Please design the body of a pillow block that carries a 25 mm shaft over a flat frame. Datum: the bearing's centre, 36.5 mm above the frame.

The bearing is a 52 mm sphere, 17 mm wide. Its inner ring is 33.8 mm across at the ends, with 0.5 mm chamfers, and reaches 19.8 mm to the front and 14.3 mm to the rear. A 45.6 mm flinger on either side reaches 9.6 mm from the centre. It must tilt 1.5°, not turn, and be replaceable. A 1.5 mm pin on its side, 4.4 mm to the rear, reaches 27.3 mm from the axis. Grease enters the sphere through a 1.5 mm hole at the top, 4.75 mm to the front, from a customer's M6 nipple. A 3 mm key comes down from above, 14.8 mm to the front.

Two M10 bolts hold it, 105 ± 3 mm apart. Loads are 7.85 kN down and 1.57 kN along the shaft, at -15 to 70 °C, outdoors. Room: 155 mm long, 80 mm high. We bore from one side only, and need 100,000 a year.

The body must grip a steel sphere from -15 to 70 °C. Grey iron expands almost like steel, so a seat 0.01 mm tight stays tight; aluminium would let go when warm. At this volume it is sand cast, parted on the middle plane with 1.5° of draft, then milled on the soles, bored and painted.

Two cast slots, 20 mm wide, run from the rear face to the middle of the seat. The 17 mm ring enters edgewise and is swung home, so nothing else has to retain it. The pin lies in one slot, which limits creep.

The boring bar enters from the rear, where the throat is 50.5 mm against 49.6 mm in front. A 3 mm groove round the seat joins the M6 port to the bearing's hole, also when tilted.

The arch has a 34 mm radius, which leaves 8 mm of iron over the seat. It narrows to 22 mm at the top, so the key passes the front boss by 1.4 mm. Bolt slots of 13 × 19 mm take the frame's error.

CAD program (build123d, mm):

```python
"""Housing: soles on z = 0, the bearing's centre 36.5 mm above the origin, shaft along y, front toward -y."""

from math import radians, tan
from build123d import *

LENGTH, WIDTH, AXIS_H = 140, 38, 36.5  # ISO 3228 P205
BOLT_PITCH, SLOT_L, SLOT_W = 105, 19, 13  # ISO 3228 P205, for M10 bolts
ARCH_R, FLANK_LEAN, TOP_W = 34, 3, 22
FOOT_END_H, FOOT_ROOT_H, KNEE_H, KNEE_R = 13, 14, 9, 80
ROOT_R, CORNER_R, EDGE_R, BLEND_R = 5, 3, 2, 1
PAD_H, PAD_W, PAD_L, PAD_TAPER = 16, 23, 132, 15
RELIEF_L, RELIEF_H = 60, 2.5
WAIST_L, WAIST_DEPTH = 59, 3
RECESS_D, RECESS_FLOOR_D, RECESS_R, RECESS_DISH = 58, 57, 3, 1.5
BOSS_W, BOSS_PROUD = 10, 0.7
DRAFT = 1.5  # from the parting on y = 0
SOLE_STOCK, CORE_D = 2.5, 45  # as cast
POCKET_L, POCKET_W, POCKET_H, POCKET_PITCH, POCKET_DRAFT = 24, 5, 4, 25.5, 5  # two under each foot
LOADING_W, LOADING_D = 20, 56.5  # loading slots from the rear face to the middle of the seat
SEAT_TIGHT = 0.01  # J7, matched to the insert so that it takes a bar to swing it
THROAT_D, REAR_THROAT_D = 49.6, 50.5  # break the edges of the seat; the boring bar and the insert enter at the rear
CHANNEL_W, CHANNEL_D, CHANNEL_AT = 3, 54, 4.1  # grease groove round the seat
PORT_ANGLE, PORT_Y = 40, -2
PORT_D, SPOT_D, SPOT_DEPTH = 6, 9, 0.8  # M6 for a DIN 71412 nipple
SPHERE_D = 52
OUTER_W = 17
SLOPE = tan(radians(DRAFT))
HEIGHT = AXIS_H + ARCH_R
INSERT = Pos(0, 0, AXIS_H) * Rot(90, 0, 0)
PORT = Pos(0, PORT_Y, AXIS_H) * Rot(0, PORT_ANGLE, 0) * Pos(0, 0, ARCH_R - SPOT_DEPTH)


def corners(sketch, *points):
    return [sketch.vertices().sort_by_distance(p)[0] for p in points]


def make_casting():
    """The housing as cast, with stock on its soles and in its bore; the front half is built, then mirrored in the parting."""
    with BuildPart() as casting:
        with BuildSketch(Plane.XZ) as front:
            with BuildLine():
                arch = CenterArc((0, AXIS_H), ARCH_R, 90, FLANK_LEAN - 90)
                root = ((arch @ 1).X + ((arch @ 1).Y - FOOT_ROOT_H) * tan(radians(FLANK_LEAN)), FOOT_ROOT_H)
                relief = (RELIEF_L / 2 - RELIEF_H, RELIEF_H)
                Polyline(arch @ 1, root, (LENGTH / 2, FOOT_END_H), (LENGTH / 2, -SOLE_STOCK), (RELIEF_L / 2 + SOLE_STOCK, -SOLE_STOCK),
                         relief, (0, RELIEF_H), arch @ 0)
            make_face()
            fillet(corners(front, root), ROOT_R)
            fillet(corners(front, relief), CORNER_R)
            mirror(about=Plane.YZ)
        extrude(amount=WIDTH / 2 + 1, taper=DRAFT)
        with BuildSketch(Plane.YZ) as side:
            knee = (-WIDTH / 2 + KNEE_H * SLOPE, KNEE_H)
            Polygon((0, -SOLE_STOCK), (0, HEIGHT + 1), (-TOP_W / 2, HEIGHT + 1), knee, (-WIDTH / 2 - SOLE_STOCK * SLOPE, -SOLE_STOCK), align=None)
            fillet(corners(side, knee), KNEE_R)
        extrude(amount=LENGTH, both=True, mode=Mode.INTERSECT)
        ends = [e for e in casting.edges() if abs(e.center().X) > LENGTH / 2 - 1]
        fillet([e for e in ends if e.center().Y < 1 - WIDTH / 2 + CORNER_R], CORNER_R)
        fillet([e for e in casting.edges() if -WIDTH / 3 < e.center().Y < -1 and abs(e.center().Z - FOOT_END_H) < 0.5], EDGE_R)

        # Bolt pads
        with BuildPart() as pads:
            with BuildSketch(Plane.XY.offset(PAD_H)):
                SlotOverall(PAD_L, PAD_W)
            extrude(amount=KNEE_H - PAD_H, taper=-PAD_TAPER)
            split(bisect_by=Plane.XZ)
            split(bisect_by=Plane((0, 0, PAD_H), z_dir=(0, SLOPE, -1)))
            fillet([e for e in pads.edges() if e.center().Z > PAD_H - 1 and e.center().Y < -1], BLEND_R)
        fillet([e for e in casting.edges(Select.NEW) if e.center().Y < -0.1], BLEND_R)

        # Waist between the feet
        with BuildSketch():
            with BuildLine():
                waist = ThreePointArc((-WAIST_L / 2, -WIDTH / 2 - 0.5), (0, WAIST_DEPTH - WIDTH / 2), (WAIST_L / 2, -WIDTH / 2 - 0.5))
                Line(waist @ 1, waist @ 0)
            make_face()
        extrude(amount=AXIS_H, both=True, mode=Mode.SUBTRACT)

        # Dished recess and rough bore
        with BuildSketch(Plane.XY.offset(AXIS_H)) as recess:
            floor = (RECESS_FLOOR_D / 2, -OUTER_W / 2 - RECESS_DISH)
            Polygon((0, 0), (0, -WIDTH / 2), (RECESS_D / 2, -WIDTH / 2), floor, (SPHERE_D / 2 - 1, -OUTER_W / 2),
                    (CORE_D / 2 + OUTER_W * SLOPE, -OUTER_W / 2), (CORE_D / 2, 0), align=None)
            fillet(corners(recess, floor), RECESS_R)
        revolve(axis=Axis((0, 0, AXIS_H), (0, 1, 0)), mode=Mode.SUBTRACT)
        fillet([e for e in casting.edges(Select.NEW) if e.center().Y < -OUTER_W / 2], BLEND_R)
        mirror(about=Plane.XZ)

        # Low boss at the top of the front face
        with BuildPart() as boss:
            with BuildSketch(Plane.XZ.offset(TOP_W / 2 + BOSS_PROUD)):
                with Locations((0, AXIS_H)):
                    Circle(ARCH_R - 0.4)
                    Circle(RECESS_D / 2, mode=Mode.SUBTRACT)
                    Rectangle(BOSS_W, HEIGHT, align=(Align.CENTER, Align.MIN), mode=Mode.INTERSECT)
            extrude(amount=-BOSS_W / 4)
            fillet(boss.edges().group_by(Axis.Y)[0], BLEND_R)

        # Loading slots
        with BuildPart(mode=Mode.SUBTRACT) as loading:
            with BuildSketch(Plane.XZ.offset(-WIDTH / 2)):
                with Locations((0, AXIS_H)):
                    Circle(LOADING_D / 2 + WIDTH / 2 * SLOPE)
                    Rectangle(2 * LOADING_D, LOADING_W + WIDTH * SLOPE, mode=Mode.INTERSECT)
            extrude(amount=WIDTH / 2, taper=DRAFT)
            fillet(loading.edges().group_by(Axis.Y)[1], EDGE_R)
            fillet(loading.edges().group_by(Axis.Y)[0], BLEND_R)

        # Cored bolt slots in iron that is solid down to the sole, and a pocket on either side
        add(bolt_slots(PAD_H + 1), mode=Mode.SUBTRACT)
        with BuildPart(mode=Mode.SUBTRACT) as hollows:
            with BuildSketch(Plane.XY.offset(-SOLE_STOCK)):
                with GridLocations(BOLT_PITCH, POCKET_PITCH, 2, 2):
                    SlotOverall(POCKET_L, POCKET_W)
            extrude(amount=SOLE_STOCK + POCKET_H, taper=POCKET_DRAFT)
            fillet(hollows.edges().group_by(Axis.Z)[-1], BLEND_R)
    return casting.part


def bolt_slots(top):
    """Both slots as solids from under the soles up to top; they have their size at the pads, and widen downward."""
    flare = 2 * (PAD_H + SOLE_STOCK) * SLOPE
    with BuildPart() as slots:
        with BuildSketch(Plane.XY.offset(-SOLE_STOCK)):
            with GridLocations(BOLT_PITCH, 0, 2, 1):
                SlotOverall(SLOT_L + flare, SLOT_W + flare)
        extrude(amount=SOLE_STOCK + top, taper=DRAFT)
    return slots.part


with BuildPart() as housing:
    add(make_casting())
    split(bisect_by=Plane.XY)
    with Locations(INSERT):
        Sphere((SPHERE_D - SEAT_TIGHT) / 2, mode=Mode.SUBTRACT)
        Hole(THROAT_D / 2)
        Cylinder(REAR_THROAT_D / 2, WIDTH, align=(Align.CENTER, Align.CENTER, Align.MAX), mode=Mode.SUBTRACT)
        with Locations((0, 0, CHANNEL_AT)):
            Cylinder(CHANNEL_D / 2, CHANNEL_W, mode=Mode.SUBTRACT)
    with Locations(PORT * Pos(0, 0, SPOT_DEPTH)):
        CounterBoreHole(PORT_D / 2, SPOT_D / 2, SPOT_DEPTH, depth=ARCH_R / 2)

result = housing.part
```
